This is the ring round a survey boat's propeller. It should raise the pull at rest and protect the blades. 200 a year, in fresh and salt water with sand.

Datum: the shaft's axis, with x measured aft from the shoulder that the ring stands against.
- The shoulder is on four struts. They end at radius 58.8 inside the ring and reach at least radius 60.6 ahead of it.
- Three struts, at both sides and below, have radial M3 threads at x 5.
- The propeller is 113 mm across, with its middle at x 35. Its tail cone ends at x 78.
- A guard hoop of 3 mm wire, centreline radius 62.6, sits round the front at x 9.5. The screws' heads must be able to trap it.
- A sponge seal, cut for a radius of 64, presses on the outside from x 11 to 23.
- The hull's tunnel has a radius of 66.

Allow 50 N along the axis, either way.

At 200 a year a simple two-part mould pays its way, so the ring is injection moulded in glass-filled PBT, which takes up little water. The shape follows from the mould's pull. The bore narrows steadily from radius 59 at the front to 46 at the outlet, so the core draws forward. The outside is widest at x 11 and tapers both ways from there.

The narrowing outlet speeds up the jet. The pull comes from the jet's width, though: at the same power, the ideal pull at rest grows with the cube root of the jet's area. Without a ring the jet shrinks to half the propeller's disc, radius 40. The outlet holds it at 46, for at best (46 / 40)^(2/3) = 1.10 times the pull. A wider outlet, with a propeller to suit, would give more. At the propeller the bore leaves about 2 mm round the blade tips.

The first 11 mm are a thin lip, just under radius 61. The guard hoop slips over it and stops against the step to radius 64, with the screw heads in front. Thrust ahead presses the mouth on the shoulder. Astern, three screws share 50 N. In 1.6 mm of lip that is 17 / (3 × 1.6) = 3.5 MPa. The three 3.4 mm holes are drilled in a jig, which keeps slides out of the mould.

The part in CadQuery (millimetres):

```python
"""Duct, about the shaft's axis. x points aft and is 0 at the outlet, so the shoulder is at x = -92; z points up."""

import cadquery as cq

CLEAR = {3: 3.4, 4: 4.5, 5: 5.5}  # ISO 273 clearance holes
POD_WALL = 3
DUCT_X, DUCT_END_X, DUCT_R, DUCT_BORE_R, DUCT_END_R, DUCT_LIP = -92, 0, 64, 59, 48.5, (60.9, 11)
DUCT_SCREW_X = -87
DUCT_SEATS = [(a, DUCT_LIP[0] - 0.1) for a in (90, 180, 270)]  # the screws' heads shut the guard's hoop in


def duct_moulding():
    lip_r, lip_l = DUCT_LIP
    outside = [(DUCT_X + lip_l, DUCT_R), (-60, 63), (-34, 58.8), (DUCT_END_X, DUCT_END_R)]
    inside = [(-70, DUCT_BORE_R - 0.05), (-46, 57.6), (DUCT_END_X, DUCT_END_R - 2.5)]
    tangents = [(1, -0.015), (1, -0.36)]
    return (
        cq.Workplane("XZ")
        .spline(outside, tangents=tangents)
        .lineTo(*inside[-1])
        .spline(inside, tangents=tangents)
        .polyline([
            inside[0],
            (DUCT_X + 0.5, DUCT_BORE_R + 0.2),
            (DUCT_X, DUCT_BORE_R + 0.5),
            (DUCT_X, lip_r - 0.3),
            (DUCT_X + lip_l, lip_r),
            outside[0],
        ])
        .wire()
        .revolve(360, (0, 0, 0), (1, 0, 0))
    )


duct = duct_moulding()
for angle, r in DUCT_SEATS:
    hole = (
        cq.Workplane("XY", origin=(DUCT_SCREW_X, 0, r))
        .circle(CLEAR[3] / 2)
        .extrude(-2 * POD_WALL)
        .rotate((0, 0, 0), (1, 0, 0), angle)
    )
    duct = duct.cut(hole)

result = duct
```
